- Shows a light sensor how high a balance's lever stands: light may pass only through an opening that moves with the lever.
- Datum: axis of an M2.5 screw in the lever's flat side.
- The light beam crosses 9.5 mm straight below it, at right angles to that side, out of a 5.1 mm bore. It is infrared, 880 nm.
- The sensor is split into an upper and a lower half and must see equal light at mid-position.
- Travel: 0.6 mm up and down.
- It moves in a pocket 7 mm wide along the beam and 18 mm long, whose floor is 14.5 mm below the datum.
- It rides far out on the lever, so every gram counts. Stray reflections disturb the reading.
- 3,000 a year.

A flat strip is all this needs. It is laser-cut from 0.5 mm 5052 aluminium, weighs about 0.1 g, and is painted matt black, with carbon black as the pigment, so that it scatters little light. The usual dyed black anodising looks as dark but reflects much of the light at 880 nm.

The strip is 6 mm wide, which covers the 5.1 mm bore at the sides, and it ends 3.5 mm below the beam's centre, which covers it underneath over the whole travel. At the top of that travel the end is still 2.9 mm below the beam's centre, and the bore reaches 2.55 mm. With an end only 3 mm below the centre, a sliver of light 0.15 mm high would pass under the strip there. At mid-position the end is 1.5 mm above the pocket's floor, which leaves 0.9 mm when the lever is at its lowest, so the 0.6 mm of travel is free.

The slit is 3.5 mm long and lies level, 0.8 mm high. A small rise then takes light from one half of the sensor and gives it to the other. It is wider than the sheet is thick, so the laser cuts it cleanly.

The screw hole is 2.7 mm. One screw holds the strip, so it has to be set upright before tightening.

The part in CadQuery (millimetres):

```python
"""Vane. Hangs from its screw; the slit lies in the beam.

Drawn lying flat: the screw's axis is the Z axis, and +X points down in use.
"""

import cadquery as cq

FLEX_GAP = 1.5
SMALL_HOLE = 2.7
PIVOT_Z = 52.5
BEAM_Z = 47
LEVER_Z = PIVOT_Z + FLEX_GAP
TAIL_H = 5
VANE_T = 0.5
VANE_END = 3.5  # below the beam's centre; covers the bore with the lever 0.6 up

drop = LEVER_Z + TAIL_H / 2 - BEAM_Z
vane = (
    cq.Workplane("XY")
    .center((drop + VANE_END - 3) / 2, 0)
    .rect(drop + VANE_END + 3, 6)
    .extrude(VANE_T)
    .edges("|Z")
    .fillet(1)
    .faces(">Z")
    .workplane(origin=(0, 0, VANE_T))
    .hole(SMALL_HOLE)
    .center(drop, 0)
    .slot2D(3.5, 0.8, 90)
    .cutThruAll()
)

result = vane
```
